Behind a tiller's rotor a hinged plate catches the thrown soil and levels the bed by its own weight.

- Hinge: a steel tube 21.3 mm across and 1,827 mm long, to which the plate is fixed for good. It turns between frame ends 1,830 mm apart, which the plate swings between.
- At work the hinge's axis is 357 to 427 mm above the ground, depending on the depth set. The plate must trail on the soil at every setting.
- The tine tips turn in a 217 mm radius about an axis 314 mm from the hinge.
- A lifting lug, 10 mm thick, is welded on top at mid-width, from 400 to 545 mm from the hinge. When the machine is lifted, the plate hangs from it by a chain.
- Stones and wet soil strike the underside.
- Quantity: 400 a year.

The plate should be heavy enough to press soil flat and stiff enough to stay straight over 1.8 m. It is one 3 mm S355 sheet, laser cut, folded, welded to the hinge tube and painted. About 1.1 m² of sheet weighs 26 kg.

It reaches 560 mm from the hinge. With the hinge at its highest, it meets the ground at asin(427 / 560) = 50° below level, so it still trails. At 1,810 mm wide it has 10 mm to spare at each frame end.

The rear edge is folded down 40 mm. On edge, a 40 mm strip is (40 / 3)² = 178 times as stiff as lying flat, so the edge that levels the bed stays straight. The same fold runs along both ends, starting 170 mm from the hinge. The folds stop short of the corners, so they do not collide in the press brake. Inside radii are 3 mm, equal to the thickness.

At the hinge the sheet lies on top of the tube and covers its full diameter.

CAD program (CadQuery, mm):

```python
"""Back plate."""

from math import sqrt
import cadquery as cq

SHEET, SHEET_R = 3, 3
HINGE_D = 21.3
FLAP_L, FLAP_HALF, FLAP_LIP, FLAP_RIB = 560, 905, 40, 170

under, fold = HINGE_D / 2, SHEET + SHEET_R
end, half, relief = FLAP_L - fold, FLAP_HALF - fold, 2 * SHEET


def flange(plane, edge):
    """The profile of a bend and its lip, from the sheet's edge outwards along the plane's x and down its y."""
    axis, tip, mid = under - SHEET_R, under + SHEET - FLAP_LIP, sqrt(0.5)
    return (
        cq.Workplane(plane)
        .moveTo(edge, under + SHEET)
        .threePointArc((edge + fold * mid, axis + fold * mid), (edge + fold, axis))
        .lineTo(edge + fold, tip)
        .lineTo(edge + SHEET_R, tip)
        .lineTo(edge + SHEET_R, axis)
        .threePointArc((edge + SHEET_R * mid, axis + SHEET_R * mid), (edge, under))
        .close()
    )


plate = cq.Workplane("XY").box(end + HINGE_D / 2, SHEET, 2 * half, centered=(False, False, True)).translate((-HINGE_D / 2, under, 0))

end_flange = flange(cq.Plane.named("XY"), end).extrude(half - relief, both=True)

side_plane = cq.Plane(origin=(end - relief, 0, 0), xDir=(0, 0, 1), normal=(-1, 0, 0))
side_flange = flange(side_plane, half).extrude(end - relief - FLAP_RIB)

result = plate.union(end_flange).union(side_flange).union(side_flange.mirror("XY"))
```
